A spraying robot stands on top of a die casting machine's platen. This part holds its housing above the foot. Datum: the middle of the foot plate's top face, x forward, z up.

- It joins the foot plate at z = 0 to a steel plate whose underside is at z = 206 mm. Both are mild steel, and the joints are never undone.
- Its centre is at x = -85, y = 0.
- Two M20 cap screws with 30 mm heads stand at x = -130, y = ±87. They are tightened from above, after the part is in place.
- A sheet steel cabinet is mounted behind it later. The cabinet's wall stands at x = -151, from z = 163 up and from y = -12 toward -y. The plate above is cut back to x = -151 for it, from y = -10 toward -y.
- It bears a steady forward tipping moment of 0.9 kN m, and now and then a blow of 5.5 kN along x at z = 320.
- The housing's guides rest on it, so stiffness matters more than strength.
- Wet with release agent; 30 a year.

The part is a short post under bending, so I take square hollow section in S235, which welds well to both plates. It is sawn square at 206 mm and needs no machining.

The screw heads leave 174 - 30 = 144 mm between them. A 130 mm tube stands 7 mm clear of each, which leaves room for the weld at the foot and is about the widest that fits. Its back face, at x = -150, stands only 1 mm clear of the cabinet, and the plate above reaches only 1 mm past it there. So a fillet has no room at the top of the back from y = -65 to -10: the weld is left out there and the seam is sealed before painting. The other three sides and the rest of the back hold the plate.

With 8 mm walls the section modulus is about 140 cm³. The blow gives 5.5 kN x 0.32 m = 1.8 kN m; with the steady 0.9 kN m that makes 2.7 kN m, or 19 MPa. That is far below yield, which is right for a part that is there to be stiff.

The corners are rounded 14 mm outside and 6 mm inside. There are no holes in the walls. It is painted after welding, together with its plates.

The part in CadQuery (millimetres):

```python
"""Column."""

import cadquery as cq

# The box that a piece fills in the robot: x0, x1, y0, y1, z0, z1. The piece's own origin is its low corner.
FOOT = (-381, -21, -203, 17, 0, 20)
COLUMN, COLUMN_WALL, COLUMN_R = (-351, -221, -158, -28, FOOT[5], 226), 8, 14

x0, x1, y0, y1, z0, z1 = COLUMN
length, width, height = x1 - x0, y1 - y0, z1 - z0
w = COLUMN_WALL

bore = (
    cq.Workplane("XY")
    .box(length - 2 * w, width - 2 * w, height, centered=False)
    .edges("|Z")
    .fillet(COLUMN_R - w)
    .translate((w, w, 0))
)

column = (
    cq.Workplane("XY")
    .box(length, width, height, centered=False)
    .edges("|Z")
    .fillet(COLUMN_R)
    .cut(bore)
)

result = column
```
